A steering servo's second reduction stage starts with this small gear. It spins on a fixed pin and is driven by a wheel pressed on its lower end. Heights are from the brass bush on which it rests.

- Pin: hardened, 3 mm; about 0.02 mm of running clearance is wanted after assembly.
- Its wheel: 1.5 mm thick, must not rub on the bush. The hole has 12 notches shaped like this gear's teeth, 5.17 mm across the notches and 4.4 mm between them.
- Gear to drive: 55 teeth, module 0.4, 20°, profile shift +0.21, axis 13.65 mm away, lying from 2.2 to 4.5 mm up with 0.2 mm of upward float. Ratio 4.6:1; 0.05 mm backlash, shared.
- The next gear on the same pin rests on this one, at 5.1 mm.
- 0.14 N m at stall, reversing; 3,800 rpm; greased.
- 20,000 a year.

Twelve teeth give 55 / 12 = 4.58:1. At standard proportions the axes would be 13.4 mm apart; a profile shift of +0.45 here, with the wheel's +0.21, opens them to 13.65 mm and also avoids undercut.

The tooth force is 0.14 / 0.0024, about 60 N. More important is wear on the pin at 3,800 rpm, so the part is 16MnCr5, turned, hobbed, case hardened, and ground in the bore.

The lower 1.6 mm of the teeth is turned down to 5.2 mm. The tips press in the wheel's hole by 0.03 mm and the flanks carry the torque. This length is 0.1 mm more than the wheel's thickness, so the pinion takes the end thrust and the wheel stays clear of the bush.

Pressing the wheel on closes the bore slightly, so I grind it to 3.04 mm. Only 0.56 mm of steel remains under the tooth roots, and the fit on the pin should be checked after pressing. The upper tooth tips are chamfered to ease the next gear into mesh.

CAD program (CadQuery, mm):

```python
"""First pinion."""

import math
import cadquery as cq

BORE_EDGE = 0.2
STAGE_2 = dict(module=0.4, pinion=12, wheel=55, pinion_shift=0.45, wheel_shift=0.21)
PRESSURE_ANGLE, TOOTH_EDGE = 20, 0.25
BACKLASH = 0.05  # in each mesh, half off each gear; with the play of the bores, the output has 0.65 degrees of lost motion
BORE_1_D = 3.04
BUSH_L = 3
LOW_BUSH_Z = 32
FACE_GAP = 0.6
THRUST = 0.1  # a pinion stands this far out of its wheel and takes the end thrust
WHEEL_1_T, SPIGOT_1_D = 1.5, 5.2
WHEEL_2_T = 2.3
GEAR_1_Z = LOW_BUSH_Z + BUSH_L
WHEEL_2_Z = GEAR_1_Z + THRUST + WHEEL_1_T + FACE_GAP
PINION_3_Z = WHEEL_2_Z + WHEEL_2_T + FACE_GAP
PINION_1_L = PINION_3_Z - GEAR_1_Z


def polar(radius, degrees):
    return radius * math.cos(math.radians(degrees)), radius * math.sin(math.radians(degrees))


def tip_d(stage, which):
    return stage["module"] * (stage[which] + 2 + 2 * stage[which + "_shift"])


def root_d(stage, which):
    return stage["module"] * (stage[which] - 2.5 + 2 * stage[which + "_shift"])


def half_tooth(stage, which, radius):
    """Half the angle that an involute tooth spans at that radius."""
    module, teeth, angle = stage["module"], stage[which], math.radians(PRESSURE_ANGLE)
    thickness = module * (math.pi / 2 + 2 * stage[which + "_shift"] * math.tan(angle)) - BACKLASH / 2
    roll = math.acos(min(module * teeth / 2 * math.cos(angle) / radius, 1))
    return math.degrees(thickness / (module * teeth) + math.tan(angle) - angle - math.tan(roll) + roll)


def gear_outline(stage, which):
    """An involute spur gear with a tooth on +x."""
    root, tip, pitch = root_d(stage, which) / 2, tip_d(stage, which) / 2, 360 / stage[which]
    flank = [(r, half_tooth(stage, which, r)) for r in (root + (tip - root) * k / 6 for k in range(7))]
    outline = cq.Workplane("XY").moveTo(*polar(root, -flank[0][1]))
    for k in range(stage[which]):
        middle = k * pitch
        rising = [polar(r, middle - a) for r, a in flank]
        falling = [polar(r, middle + a) for r, a in reversed(flank)]
        outline = (
            outline.spline(rising[1:], includeCurrent=True)
            .threePointArc(polar(tip, middle), falling[0])
            .spline(falling[1:], includeCurrent=True)
            .threePointArc(polar(root, middle + pitch / 2), polar(root, middle + pitch - flank[0][1]))
        )
    return outline.close()


def pinion(stage, length, bore, *spigots):
    """A pinion whose teeth are chamfered at the top; over each spigot (diameter, from, to) they are turned down to enter a wheel."""
    tip = tip_d(stage, "pinion") / 2
    tooth_edge = (
        cq.Workplane("XZ")
        .polyline([(tip - TOOTH_EDGE, length), (tip + 1, length), (tip + 1, length - TOOTH_EDGE - 1)])
        .close()
        .revolve(360, (0, 0), (0, 1))
    )
    part = gear_outline(stage, "pinion").extrude(length).cut(tooth_edge)
    for d, z0, z1 in spigots:
        part = part.cut(cq.Workplane("XY", origin=(0, 0, z0)).circle(2 * tip).circle(d / 2).extrude(z1 - z0))
    return (
        part.cut(cq.Workplane("XY").circle(bore / 2).extrude(length))
        .faces("<Z or >Z")
        .edges(cq.selectors.RadiusNthSelector(0))
        .chamfer(BORE_EDGE)
    )


result = pinion(STAGE_2, PINION_1_L, BORE_1_D, (SPIGOT_1_D, 0, WHEEL_1_T + THRUST))
```
